Please design the prong that holds one end of a track idler's axle on a small underwater crawler. A pair straddles each idler, and we build 160 prongs a year.

Take the axle's centre as datum, x rearward. The idler is 76 mm wide, and the prong's inner face stands 40 mm from the track's middle. A stainless M10 bolt with thread lock clamps the axle's end to it. At x 101 the prong meets the flat front of a cross plate that reaches from 54 mm below the axle to 72 mm above it, and 48 mm out from the track's middle. The belt runs round the axle at 104 mm inside radius. When the track's spring gives, idler, prongs and cross plate slide up to 30 mm rearward between two side plates, whose inner faces stand 50 mm from the track's middle.

In reverse at peak torque the idler is pushed rearward with 7 kN, shared by two prongs. When the machine turns on the spot, allow 500 N sideways at the axle. Sand and water get everywhere.

Between the idler and the 48 mm limit there is room for a flat plate 8 mm thick, so I laser cut it from S235 and weld it to the cross plate.

The rearward push is mild: 3.5 kN over the section beside the 11 mm hole, about 44 × 8 mm, is 10 MPa. The sideways load sets the shape. It bends the plate across its thin direction, most at the weld. There I make the prong 88 mm high, which gives 500 N × 101 mm / 939 mm³ = 54 MPa. Toward the axle the moment fades, and the plate tapers to about 55 mm.

That sum needs a weld as strong as the whole 8 mm, and a square end wouldn't allow it. The prong's outer face lies flush with the cross plate's edge, so a fillet fits only on the inside; with a throat of 5 mm it would bear 500 N × 101 mm / 367 mm³ = 138 MPa, with its root pulled open. So after laser cutting, both edges of the foot get a bevel of 3 mm × 45° over the full 88 mm, with a land of 2 mm between them. Both bevels are filled with weld. The outer one is ground flush, to pass the side plates, and a 5 mm fillet runs along the inside. Even without that fillet, and with the land unfused, the weld bears 500 N × 101 mm / 924 mm³ = 55 MPa, for the land lies in the middle, where bending hardly loads it. As both edges are alike, the same plate fits on either side of the idler.

The foot reaches from 52 mm below the axle to 36 mm above it, so it stays on the cross plate and well inside the belt. The front corners are rounded to 22 mm. The hole is a plain clearance hole. Tightened to about 18 kN, the bolt holds the axle by friction up to some 2.7 kN, at a coefficient of 0.15. At the peak of 3.5 kN the axle can slip back half a millimetre, until the bolt bears in the hole. The bolt stands that: 3.5 kN / 58 mm² is 60 MPa in shear.

CAD program (CadQuery, mm):

```python
"""Idler prong. The origin lies on the axle's line, in the middle of the plate's thickness, 44 mm from the track's middle; x runs rearward, z up."""

import cadquery as cq

CLEAR = {3: 3.4, 4: 4.5, 5: 5.5, 6: 6.6, 8: 9, 10: 11, 12: 13.5, 16: 17.5}  # ISO 273 medium
TRACK_PITCH = 60
TRACK_LINKS = 33
TEETH = 12
SPROCKET_X = 542
WHEELBASE = (TRACK_LINKS - TEETH) * TRACK_PITCH / 2
IDLER_X = SPROCKET_X - WHEELBASE
BEAM_T = 8
YOKE_X = 13
WELD_BEVEL = 3  # x 45 degrees, on both edges of the foot, so that one plate fits either side of the idler


prong = (
    cq.Workplane("XZ", origin=(0, BEAM_T / 2, 0))
    .polyline([(-24, -32), (40, -36), (YOKE_X - IDLER_X, -52), (YOKE_X - IDLER_X, 36), (40, 22), (-24, 22)])
    .close()
    .extrude(BEAM_T)
)
prong = prong.edges("|Y").filter(lambda e: abs(e.Center().x - 40) < 0.1).fillet(60)
prong = prong.edges("|Y").filter(lambda e: abs(e.Center().x + 24) < 0.1).fillet(22)
prong = prong.faces(">X").edges("|Z").chamfer(WELD_BEVEL)
prong = prong.faces("<Y").workplane(origin=(0, 0, 0)).hole(CLEAR[10])

result = prong
```
